This part stiffens the plywood plate that a survey aircraft's wing is bolted to; 120 are needed a year. The plate is 6 mm thick and about 60 mm wide, and spans 227 mm between two bulkheads; measured from the front bulkhead's rear face, its underside has three slots of 6.25 x 20.25 mm centred at 32, 112 and 192 mm, and a wing bolt pulls it up with about 400 N at 67 mm. That bolt stands 13 mm to one side of the slots' line, its nut has a 19 mm flange under the plate, and petrol and oil may reach the area.

Bending decides this part. The bolt gives 400 x 67 x 160/227 = 18.9 N m. The plate alone, less its 7.5 mm bolt hole, would see about 60 MPa, which is too much for birch plywood.

I stand a 6 mm strip of the same plywood on edge under it, 26 mm deep. Its modulus is 6 x 26²/6 = 676 mm³, so it would see 28 MPa even if it took the whole load. It clears the nut's flange by 0.5 mm, which puts it as close to the load as it can go.

The strip is 226.9 mm long and is bonded to the plate and the rear bulkhead. Three 20 mm tabs locate it and stop 0.2 mm below the plate's top, so nothing stands proud. It is a flat outline, so the laser cuts it in one pass. Two-pack varnish keeps fuel out, clear of the bond lines.

The part in OpenSCAD (millimetres):

```openscad
// Wing plate web, seen from the side: x runs aft, with the front bulkhead's rear face at x = -12, and y runs up, with the plate's underside at y = 384.

$fn = 96;

BOND = 0.06;
THICK_PLY = 6;
FRONT_FRAME_Y = -18;
REAR_FRAME_Y = 215;
TAB = 20;
RAIL_Z = 390;
RAIL_WEB = 26;
RAIL_WEB_TABS = [20, 100, 180];

front = FRONT_FRAME_Y + THICK_PLY + BOND;
rear = REAR_FRAME_Y - BOND;
under = RAIL_Z - THICK_PLY;

linear_extrude(height = THICK_PLY, center = true)
    union() {
        translate([front, under - RAIL_WEB])
            square([rear - front, RAIL_WEB]);
        for (y = RAIL_WEB_TABS)
            translate([y, under])
                square([TAB, 2 * THICK_PLY - 0.4], center = true);
    }
```
